At the top of a robot's chest, a cover must present the emergency stop where a standing person can strike it, yet shield it from passing trolleys. From the robot's axis and the floor, the switch's panel face is centred 216 mm forward and 1,047 mm up, its axis tilted 28 degrees above level; it needs a 22.5 mm hole and has a 40 mm head that ends 30 mm above the panel. A metal bracket behind takes the blow. The chest panel below is crowned to a 400 mm radius, stands 262 mm forward at 1,002 mm up, and ends along an edge 196 mm wide at 998 mm, widening to 232 at 1,104. The flat shoulder cover, 1,122 mm up, leaves an opening 233 mm wide, whose rear edge lies 175.5 mm forward of the axis. 300 a year, wiped with peroxide.

Guarding the button means sinking it. The face slopes back at 28 degrees, square to the switch, and has a well 56 mm across and 20 mm deep. The head stands 10 mm proud, easy to strike, with 8 mm of room round it at the mouth.

That well rules out vacuum forming. Its floor and wall have about 2.4 times the area of its mouth, so a 3 mm sheet would thin to some 1.2 mm just where the switch is clamped. The piece is small enough for an affordable mould, so I mould it in ASA with a 3 mm wall that thins only where the side walls end.

Corners are 1.5 mm inside and 4.5 outside, which keeps the wall constant round them. The well has 2 degrees of draft. Its gutter's sides flare by 4, which leaves 2 along the well's axis, where the mould opens. The sprue stands in the switch's hole and is drilled out with it.

The well tilts upward, so without a drain up to 1.5 ml of peroxide would stand 7 mm deep at its foot after wiping. A gutter 8 mm wide therefore runs through its lower lip, falling forward at 5 degrees from just under the lowest point of its floor, with the same 3 mm wall round it. The gutter's upper edges, square in the model, are rounded by 0.5 mm in the mould.

The cover is white, where ISO 13850 asks for yellow behind a stop button. So the well's floor and wall are painted yellow after moulding, in a two-pack polyurethane that withstands peroxide.

The model, in CadQuery:

```python
"""Brow, moulded in white; the stop button's well is painted yellow."""

import math
import cadquery as cq

SHELL = 3  # the moulded wall
SHELL_TOP, SHOULDER_Z = 1104, 1122
CHEST_BACK, CHEST_W, CHEST_FOOT, CHEST_CORNER = 170, 241, 491, 108  # the chest's outline, on a plane inside the torso
CHEST_DRAFT, CHEST_EDGE, CHEST_CROWN, CHEST_LEAN = 17, 16, 400, 3.6
CHEST_TOP, CHEST_NOSE = 1002, 262  # where the chest stands out most
BROW_W, BROW_TIP_W, BROW_CORNER, BROW_LIP, BROW_SLOPE, BROW_EDGE, BROW_BACK = 232, 196, 18, 4, 28, 22, 176
BROW_BACK_CORNER = 3
BROW_DEEP, BROW_FILLET, STOP_WELL_DRAFT = 8, SHELL / 2, 2  # side walls, inside corners and degrees of draft
STOP_Z, STOP_WELL_D, STOP_WELL_DEEP, STOP_HOLE = 1056, 56, 20, 22.5  # hole: IEC 60947-5-1 panel cut-out
GUTTER_W, GUTTER_FALL = 8, 5  # drains the well; width, and degrees that it falls forward


def cosd(angle):
    return math.cos(math.radians(angle))


def tand(angle):
    return math.tan(math.radians(angle))


def mirrored(half):
    """A path from -u to +u, from its +u half, outer end first."""
    return [(-u, v) for u, v in half] + half[::-1]


CHEST_FACE = cq.Location((0, -CHEST_NOSE, CHEST_TOP), (1, 0, 0), CHEST_LEAN)
STOP_WELL = cq.Location((0, (STOP_Z - CHEST_TOP) * tand(BROW_SLOPE) - CHEST_NOSE, STOP_Z), (1, 0, 0), 90 - BROW_SLOPE)
STOP_BUTTON = STOP_WELL * cq.Location((0, 0, -STOP_WELL_DEEP))
GUTTER = STOP_WELL * cq.Location(
    (0, STOP_WELL_DEEP * tand(STOP_WELL_DRAFT) - STOP_WELL_D / 2, -STOP_WELL_DEEP),
    (1, 0, 0),
    BROW_SLOPE + GUTTER_FALL - 90,
)  # from the well's foot


def chest_body(inset):
    """The chest as one solid: a drafted tongue with a crowned, leaning face."""
    side = inset / cosd(CHEST_DRAFT)
    half, foot, corner, top = CHEST_W / 2 - side, CHEST_FOOT + side, CHEST_CORNER - side, SHOULDER_Z + 60
    crown = cq.Workplane(cq.Plane(CHEST_FACE * cq.Location((0, CHEST_CROWN, 0)))).cylinder(1400, CHEST_CROWN - inset)
    return (
        cq.Workplane("XZ")
        .workplane(offset=CHEST_BACK)
        .moveTo(-half, top)
        .lineTo(-half, foot + corner)
        .tangentArcPoint((corner, -corner))
        .lineTo(half - corner, foot)
        .tangentArcPoint((corner, corner))
        .lineTo(half, top)
        .close()
        .extrude(110, taper=CHEST_DRAFT)
        .intersect(crown)
        .faces("<Y")
        .edges("not >Z")
        .fillet(CHEST_EDGE - inset)
    )


def brow_outline():
    """The brow, seen from the front."""
    side = [(BROW_W / 2, SHOULDER_Z + 8), (BROW_W / 2, SHELL_TOP), (BROW_TIP_W / 2, CHEST_TOP - BROW_LIP)]
    return (
        cq.Workplane("XZ")
        .workplane(offset=BROW_BACK)
        .polyline(mirrored(side))
        .close()
        .extrude(100)
        .edges("|Y and <Z")
        .fillet(BROW_CORNER)
    )


def brow_plan():
    """The brow, seen from above."""
    return (
        cq.Workplane("XY")
        .polyline(mirrored([(BROW_W / 2, -2 * CHEST_NOSE), (BROW_W / 2, -BROW_BACK)]))
        .close()
        .extrude(2 * SHOULDER_Z)
        .edges("|Z and >Y")
        .fillet(BROW_BACK_CORNER)
    )


def brow_slope(inset):
    """All that lies behind the brow's crowned, sloping face."""
    top = SHOULDER_Z - inset
    reach = lambda z: CHEST_CROWN - (z - CHEST_TOP) * tand(BROW_SLOPE) - inset / cosd(BROW_SLOPE)
    foot = CHEST_TOP - 180
    cone = cq.Solid.makeCone(reach(foot), reach(top), top - foot, cq.Vector(0, CHEST_CROWN - CHEST_NOSE, foot))
    return cq.Workplane(obj=cone).faces(">Z").edges().fillet(BROW_EDGE - inset)


def stop_well(inset):
    """The drafted well for the stop button."""
    floor = -STOP_WELL_DEEP - inset
    reach = lambda z: STOP_WELL_D / 2 + inset + z * tand(STOP_WELL_DRAFT)
    cone = cq.Solid.makeCone(reach(floor), reach(SHELL), SHELL - floor, cq.Vector(0, 0, floor))
    well = cq.Workplane(obj=cone).faces("<Z").edges().fillet(BROW_FILLET + inset)
    return well.val().moved(STOP_WELL)


def gutter(inset):
    """The gutter. Its sides flare by twice the draft, as the mould opens at a slant to its floor."""
    reach = lambda z: GUTTER_W / 2 + inset + z * tand(2 * STOP_WELL_DRAFT)
    side = [(reach(STOP_WELL_DEEP), STOP_WELL_DEEP), (reach(-inset), -inset)]
    channel = (
        cq.Workplane("XZ")
        .workplane(offset=-inset)
        .polyline(mirrored(side))
        .close()
        .extrude(STOP_WELL_D)
        .edges("|Y and <Z")
        .fillet(BROW_FILLET + inset)
    )
    return channel.val().moved(GUTTER)


def brow_body(inset):
    """The chest's top, cut back at a slope, with the well for the stop button. The wall keeps its thickness round each corner."""
    body = (
        brow_slope(inset)
        .intersect(chest_body(inset))
        .faces("%CONE")
        .edges("not >Z")
        .fillet(BROW_FILLET + SHELL - inset)
        .cut(stop_well(inset))
    )
    face = max(body.faces("%CONE").vals(), key=lambda f: f.Area())
    rim = face.innerWires()[0].Edges()
    return body.newObject(rim).fillet(BROW_FILLET + SHELL - inset).cut(gutter(inset))


# the side walls end in a land
land = brow_slope(BROW_DEEP).cut(
    cq.Workplane("XY").box(2 * STOP_WELL_D, 2 * CHEST_NOSE, SHOULDER_Z, centered=(True, True, False))
)
stop_hole = cq.Workplane(cq.Plane(STOP_BUTTON)).circle(STOP_HOLE / 2).extrude(-SHELL)

result = (
    brow_body(0)
    .cut(brow_body(SHELL))
    .intersect(brow_outline())
    .intersect(brow_plan())
    .cut(land)
    .cut(stop_hole)
)
```
